This plate is the body of a six-legged walking robot. Positions are from its middle, front toward -Y.

- Six 20 mm servo horns stand on it at x ±88, y -93, 0 and 93. Each has four M3 threads on a 14 mm circle and a centre screw, head 5.6 mm, driven from below. In walking, one horn passes up to 9.5 N and 0.76 N·m.
- M2.5 studs carry the controller at (36.8, 88.5), (35.6, 40.2), (-39.4, 40.2), (-45.7, 88.5), and a warm converter on 32 x 47 mm about (28, 1).
- The battery, 45 x 76 mm, lies about (-24, -7) under a 20 mm strap. Its two end stops have 16 x 5 mm tabs, 82 mm apart.
- Two walls have 16 x 4 mm tabs at x ±38, y -76 and 98.
- A switch housing, 18 mm deep, takes 2.9 mm screws at (±19, 113). Its two wires run forward along x = 0 and need tying down.

Indoors; 25 a year.

Everything here is a pattern of holes in one plane, so a flat 5 mm sheet of cast acrylic does the job. The laser cuts outline, slots and openings without tooling. The round holes are drilled in a jig, and those for the studs are tapped.

Under each horn a 6.4 mm hole lets the 5.6 mm screw head through, with four 3.4 mm holes round it. Tab slots are 0.4 mm larger than their tabs each way. The strap passes through two 5 x 22 mm slots beside the battery.

The sides are hollowed to save weight. At the middle they come in to x = 99, which leaves 1 mm outside the middle horns. A tapered tail runs back to y = 125 and carries the switch housing.

A 24 x 36 mm opening lets air to the converter. Two more, 34 x 38 mm, lie under the controller. The 12 mm bridge left between them is where the switch's wires are tied down.

The part in CadQuery (millimetres):

```python
"""Base plate."""

import math

import cadquery as cq

DISC_CIRCLE = 14
DISC_SCREWS = 4
DISC_ACCESS = 6.4
M2_5 = 2.5
M3_CLEAR = 3.4
CORNER_R = 1
PLATE_T = 5
PLATE_END, PLATE_SIDE, PLATE_HORN, PLATE_WING, PLATE_R = 95, 99, (89, 122), (122, 82), 3
TAIL_FOOT, TAIL_END = (66, 90), (26, 125)  # behind the box, for the switch; its root takes in the rear wall's two slots
VENT, HATCH, VENT_R = (24, 36), (34, 38), 6  # one opening under the converter and two under the controller
BRIDGE = 12
PACK_WINDOW, PACK_WINDOW_PITCH = (30, 20), 46  # under the pack, before and behind its strap
FRONT_WINDOW, FRONT_WINDOW_AT = (42, 13), (-9, -62)  # behind the front wall
HIP_X, HIP_PITCH = 88, 93
BOX_FRONT = -78
BOX_REAR = 100
BOARD_T = 4
TAB_W = 16
TAB_PITCH = 76
TAB_PLAY = 0.4
POD_Y = 113
POD_BOSS_PITCH = 38
CELL_PITCH, PACK_R, PACK_L, PACK_AT = 22, 11.5, 76, (-24, -7)  # three 21700 cells in a triangle, sleeved
PACK_W = CELL_PITCH + 2 * PACK_R
STOP_PLAY = 0.5
STOP_PITCH = PACK_L + 2 * STOP_PLAY + PLATE_T
STRAP_SLOT = (5, 22)
CONVERTER_AT = (28, 1)
CONVERTER_HOLES = (32, 47)
MEGA = (101.6, 53.34)
MEGA_REAR = 91
BRIDGE_Y = MEGA_REAR - MEGA[1] / 2
MEGA_HOLES = ((13.97, 2.54), (15.24, 50.8), (90.17, 50.8), (96.52, 2.54))


def pair(at, dx, dy):
    """Two places, dx and dy apart, centred on a point."""
    return [(at[0] + s * dx / 2, at[1] + s * dy / 2) for s in (1, -1)]


def windows(size, radius, places):
    """Round-cornered openings through the plate."""
    return cq.Workplane("XY").pushPoints(places).rect(*size).extrude(PLATE_T).edges("|Z").fillet(radius)


CONVERTER_STUDS = [
    (CONVERTER_AT[0] + sx * CONVERTER_HOLES[0] / 2, CONVERTER_AT[1] + sy * CONVERTER_HOLES[1] / 2)
    for sx in (1, -1)
    for sy in (1, -1)
]
STACK_PLACES = [*[(MEGA[0] / 2 - x, MEGA_REAR - y) for x, y in MEGA_HOLES], *CONVERTER_STUDS]
POD_SCREW_PLACES = pair((0, POD_Y), POD_BOSS_PITCH, 0)
HIP_PLACES = [(s * HIP_X, k * HIP_PITCH) for s in (1, -1) for k in (-1, 0, 1)]
DISC_ANGLES = [math.radians(45 + k * 360 / DISC_SCREWS) for k in range(DISC_SCREWS)]
DISC_SCREW_PLACES = [
    (x + DISC_CIRCLE / 2 * math.cos(a), y + DISC_CIRCLE / 2 * math.sin(a)) for x, y in HIP_PLACES for a in DISC_ANGLES
]

(hx, hy), (wx, wy) = PLATE_HORN, PLATE_WING
tail = (
    cq.Workplane("XY")
    .polyline([TAIL_FOOT, TAIL_END, (-TAIL_END[0], TAIL_END[1]), (-TAIL_FOOT[0], TAIL_FOOT[1])])
    .close()
    .extrude(PLATE_T)
)
plate = (
    cq.Workplane("XY")
    .moveTo(hx, hy)
    .threePointArc((0, PLATE_END), (-hx, hy))
    .lineTo(-wx, wy)
    .threePointArc((-PLATE_SIDE, 0), (-wx, -wy))
    .lineTo(-hx, -hy)
    .threePointArc((0, -PLATE_END), (hx, -hy))
    .lineTo(wx, -wy)
    .threePointArc((PLATE_SIDE, 0), (wx, wy))
    .close()
    .extrude(PLATE_T)
    .union(tail)
    .edges("|Z")
    .fillet(PLATE_R)
)

wall_slots = (
    cq.Workplane("XY")
    .pushPoints(pair((0, BOX_FRONT + BOARD_T / 2), TAB_PITCH, 0) + pair((0, BOX_REAR - BOARD_T / 2), TAB_PITCH, 0))
    .rect(TAB_W + TAB_PLAY, BOARD_T + TAB_PLAY)
    .extrude(PLATE_T)
)
stop_slots = (
    cq.Workplane("XY")
    .pushPoints(pair(PACK_AT, 0, STOP_PITCH))
    .rect(TAB_W + TAB_PLAY, PLATE_T + TAB_PLAY)
    .extrude(PLATE_T)
)
plate = (
    plate.cut(wall_slots)
    .cut(windows(STRAP_SLOT, CORNER_R, pair(PACK_AT, PACK_W + STRAP_SLOT[0], 0)))
    .cut(stop_slots)
    .cut(windows(VENT, VENT_R, [CONVERTER_AT]))
    .cut(windows(FRONT_WINDOW, VENT_R, [FRONT_WINDOW_AT]))
    .cut(windows(HATCH, VENT_R, pair((0, BRIDGE_Y), HATCH[0] + BRIDGE, 0)))
    .cut(windows(PACK_WINDOW, VENT_R, pair(PACK_AT, 0, PACK_WINDOW_PITCH)))
)

for diameter, places in (
    (DISC_ACCESS, HIP_PLACES),
    (M3_CLEAR, DISC_SCREW_PLACES + POD_SCREW_PLACES),
    (M2_5, STACK_PLACES),
):
    plate = plate.cut(cq.Workplane("XY").pushPoints(places).circle(diameter / 2).extrude(PLATE_T))

result = plate
```
